Design the hub that joins a soft tyre to a gearmotor shaft on a light indoor robot. Distances run outward from the shaft's collar, against which the hub seats.

- Shaft: 4 mm, with a flat 1.5 mm from its axis, ending at 13 mm.
- Tyre: inner face at 6 mm; blind bore 16 mm across and 30.5 mm deep, open toward the motor.
- A fixed plate lies 1 mm behind the collar. The only access for a tool is the gap between this plate and the tyre.
- Torque: 0.27 N m at stall, both ways.
- Radial load: 39 N at 23.5 mm.
- The wheel must come off its shaft for service, and mass matters.
- Two per robot, 20 a year.

Turned 6061-T6 aluminium gives a true bore and tyre seat in a light part, and takes a thread for set screws.

The only place a key can reach is between the plate and the tyre, so a 12 mm boss, 5 mm long, fills that gap. Two M3 holes enter it 3 mm from the seat, 90° apart. One screw bears on the shaft's flat and carries torque both ways; the other steadies the hub. The boss gives each about 4 mm of thread.

An 18 mm flange, 1 mm thick, stops the tyre at 6 mm. Beyond it a 15.9 mm drum, 30 mm long, leaves room for glue. At stall the glue sees only about 0.02 MPa.

The shaft ends at 13 mm, so the 4 mm bore need not run the whole 36 mm. A 12 mm hollow, 20 mm deep from the outer end, saves about 5 g and leaves a wall of nearly 2 mm.

The part in CadQuery (millimetres):

```python
"""Hub."""

import cadquery as cq

TYRE_BORE = 16
GLUE_PLAY = 0.1
HUB_BOSS_D = 12
HUB_BOSS_L = 5
HUB_FLANGE_D = 18
HUB_FLANGE_T = 1
HUB_DRUM_D = TYRE_BORE - GLUE_PLAY
HUB_DRUM_L = 30
HUB_HOLLOW_D = 12
HUB_HOLLOW_L = 20
HUB_CHAMFER = 0.5
LEAD_IN = 0.3
SET_SCREW_Z = 3  # from the hub's inner end
SET_SCREW_ANGLES = (0, 90)
SHAFT_D = 4

part = (
    cq.Workplane("XY")
    .circle(HUB_BOSS_D / 2)
    .extrude(HUB_BOSS_L)
    .faces(">Z")
    .workplane()
    .circle(HUB_FLANGE_D / 2)
    .extrude(HUB_FLANGE_T)
    .faces(">Z")
    .workplane()
    .circle(HUB_DRUM_D / 2)
    .extrude(HUB_DRUM_L)
    .faces(">Z")
    .edges()
    .chamfer(HUB_CHAMFER)
    .faces(">Z")
    .workplane()
    .cboreHole(SHAFT_D, HUB_HOLLOW_D, HUB_HOLLOW_L)
    .faces("<Z")
    .edges()
    .chamfer(LEAD_IN)
)

for angle in SET_SCREW_ANGLES:  # M3
    screw = cq.Workplane("YZ").center(0, SET_SCREW_Z).circle(1.5).extrude(HUB_BOSS_D)
    part = part.cut(screw.rotate((0, 0, 0), (0, 0, 1), angle))

result = part
```
